This plate closes a robot forearm and carries the wrist. 200 a year, dry rooms, about 50 °C. Datum: forearm axis and the posts' end plane, z = 0; mm.

- Posts: seven, tapped M3, radius 41.8, from 0°; countersunk screws.
- Drive tubes: fourteen, 15 diameter, radius 36.5, every 25.71° from 12.86°, reaching z = 2.9. Each pushes up with at most 240 N.
- Cords: 28 leave on radius 27.4, every 12.86° from 6.43°. Those at 45°, 135°, 225° and 315° take eyelets of 3 diameter; the others take M3 adjusters that push down with up to 190 N.
- Wrist bracket on top: M3 at (±6.5, ±5), 3 mm dowels at (±15.5, 0), pulling up with 281 N.
- Collar: seven M2 screws, radius 40.5, from 25.71°.
- Boards: two, 46 x 1.6, on edge at x = ±3.2, reaching z = 1.35.
- Leads: 6 mm grommets at (±10, ±15).
- Surrounding cover: 92.6 bore.

Nearly every feature here is a hole or a seat along one direction, so the plate is milled from both faces in 6061-T6, tapped from the top and anodised.

At 4.5 mm thick it gives the M3 threads one and a half diameters, without nuts inside the closed forearm. The tubes sit in blind seats, 15.1 mm wide and 3 mm deep. The remaining 1.5 mm floor carries 240 N in shear at about 240 / (π x 15.1 x 1.5) = 3.4 MPa. A post screw's countersink thins each floor to 0.8 mm at one spot on its edge, which takes only about 2% of that section.

The 24 adjusters screw straight into the plate. The four eyelets get plain holes of 3.05 mm and are bonded. Dowel holes of 2.99 mm grip their pins, so the wrist's position doesn't depend on screw clearance.

Two grooves 1.5 mm deep on the underside catch the boards' edges. The post screws are countersunk, which keeps the top face flat. The rim is 92.4 mm across, leaving 0.1 mm to the cover all round.

The model, in FreeCAD:

```python
"""Top plate. Here z = 0 lies 85.5 mm under the posts' end plane, so the plate spans z = 85.5 to 90."""

import math
import FreeCAD as App
import Part
from FreeCAD import Vector

BAYS = 7
WINDOW_H = 12.5
COLLAR_SCREW_R = 40.5
PLATE_D, MIDDLE_PLATE, END_PLATE = 92.4, 5, 4.5
POST_R = 41.8
TIE_LENGTH = 68
POST_THREAD = 3
END_SEAT = 3
SEAT_PLAY = 0.1
CARD_X = 3.2
CARD_GROOVE = (1.8, 47.2)
CARD_GROOVE_DEPTH = 1.5
DOWEL = (3, 8)
DOWEL_GRIP = 0.01
FORK_DOWEL_X = 15.5
SIGNAL_HOLE_AT = (10, 15)
LEAD_HOLE_D = 6
CLEARANCE_HOLE = {2: 2.4, 2.5: 2.9, 3: 3.4, 4: 4.5, 6: 6.6}
COUNTERSINK = 2.24  # of the thread's diameter, ISO 10642
MUSCLES = 28
MUSCLE_R = 36.5
TUBE_D = 15
EYE_X = 9.8
TENSIONER_THREAD = 3
EYELET_D = 3
EYELET_PLAY = 0.05
TENDONS = {
    "Wrist": {"radial flexor": 3, "ulnar flexor": 10, "ulnar extensor": 17, "radial extensor": 24},
    "Thumb": {"adductor": 25, "ulnar": 26, "extensor": 27, "flexor": 0, "abductor": 1, "radial": 2},
    "Index": {"radial": 4, "flexor": 5, "ulnar": 22, "extensor": 23},
    "Middle": {"radial": 6, "flexor": 7, "ulnar": 20, "extensor": 21},
    "Ring": {"radial": 8, "flexor": 9, "ulnar": 18, "extensor": 19},
    "Little": {"radial": 11, "flexor": 12, "ulnar": 15, "extensor": 16},
    "Fold": {"flexor": 13, "extensor": 14},
}
FORK_SCREW_AT = (6.5, 5)
TIE_H = WINDOW_H + MIDDLE_PLATE
END_PLATE_H = TIE_H + TIE_LENGTH
POST_ANGLES = [360 / BAYS * k for k in range(BAYS)]
TAB_ANGLES = [angle + 180 / BAYS for angle in POST_ANGLES]
OUTLET_PITCH = 360 / MUSCLES
OUTLET_ANGLES = [OUTLET_PITCH * (k + 0.5) for k in range(MUSCLES)]
WRIST_OUTLETS = [OUTLET_ANGLES[k] for k in TENDONS["Wrist"].values()]
LINER_OUTLETS = [angle for angle in OUTLET_ANGLES if angle not in WRIST_OUTLETS]
TUBE_ANGLES = [OUTLET_PITCH * k for k in range(1, MUSCLES, 2)]
SWING = math.degrees(math.asin(MUSCLE_R * math.sin(math.radians(OUTLET_PITCH / 2)) / EYE_X)) - OUTLET_PITCH / 2
OUTLET_R = EYE_X * math.sin(math.radians(SWING)) / math.sin(math.radians(OUTLET_PITCH / 2))


def polar(r, angle):
    return r * math.cos(math.radians(angle)), r * math.sin(math.radians(angle))


def corners(x, y):
    return [(sx * x, sy * y) for sx in (-1, 1) for sy in (-1, 1)]


def cylinders(r, height, points):
    """Upright cylinders that stand on the plate's underside at the (x, y) points."""
    return [Part.makeCylinder(r, height, Vector(x, y, END_PLATE_H)) for x, y in points]


def card_grooves():
    r = CARD_GROOVE[0] / 2
    y = CARD_GROOVE[1] / 2 - r
    z = END_PLATE_H
    grooves = []
    for x in (-CARD_X, CARD_X):
        a, b = Vector(x + r, -y, z), Vector(x + r, y, z)
        c, d = Vector(x - r, y, z), Vector(x - r, -y, z)
        outline = Part.Wire([
            Part.LineSegment(a, b).toShape(),
            Part.Arc(b, Vector(x, y + r, z), c).toShape(),
            Part.LineSegment(c, d).toShape(),
            Part.Arc(d, Vector(x, -y - r, z), a).toShape(),
        ])
        grooves.append(Part.Face(outline).extrude(Vector(0, 0, CARD_GROOVE_DEPTH)))
    return grooves


def end_plate():
    """The disc, with seats for the tubes, grooves for the boards and countersunk holes for the posts' screws."""
    plate = Part.makeCylinder(PLATE_D / 2, END_PLATE, Vector(0, 0, END_PLATE_H))
    plate = plate.cut(cylinders((TUBE_D + SEAT_PLAY) / 2, END_SEAT, [polar(MUSCLE_R, angle) for angle in TUBE_ANGLES]))
    plate = plate.cut(card_grooves())
    posts = [polar(POST_R, angle) for angle in POST_ANGLES]
    hole_r = CLEARANCE_HOLE[POST_THREAD] / 2
    sink_r = COUNTERSINK * POST_THREAD / 2
    sink_h = sink_r - hole_r
    plate = plate.cut(cylinders(hole_r, END_PLATE, posts))
    return plate.cut([
        Part.makeCone(hole_r, sink_r, sink_h, Vector(x, y, END_PLATE_H + END_PLATE - sink_h)) for x, y in posts
    ])


holes = cylinders(TENSIONER_THREAD / 2, END_PLATE, [polar(OUTLET_R, angle) for angle in LINER_OUTLETS])
holes += cylinders((EYELET_D + EYELET_PLAY) / 2, END_PLATE, [polar(OUTLET_R, angle) for angle in WRIST_OUTLETS])
holes += cylinders((DOWEL[0] - DOWEL_GRIP) / 2, END_PLATE, [(-FORK_DOWEL_X, 0), (FORK_DOWEL_X, 0)])
holes += cylinders(3 / 2, END_PLATE, corners(*FORK_SCREW_AT))
holes += cylinders(2 / 2, END_PLATE, [polar(COLLAR_SCREW_R, angle) for angle in TAB_ANGLES])
holes += cylinders(LEAD_HOLE_D / 2, END_PLATE, corners(*SIGNAL_HOLE_AT))

result = end_plate().cut(holes)
Part.show(result)
```
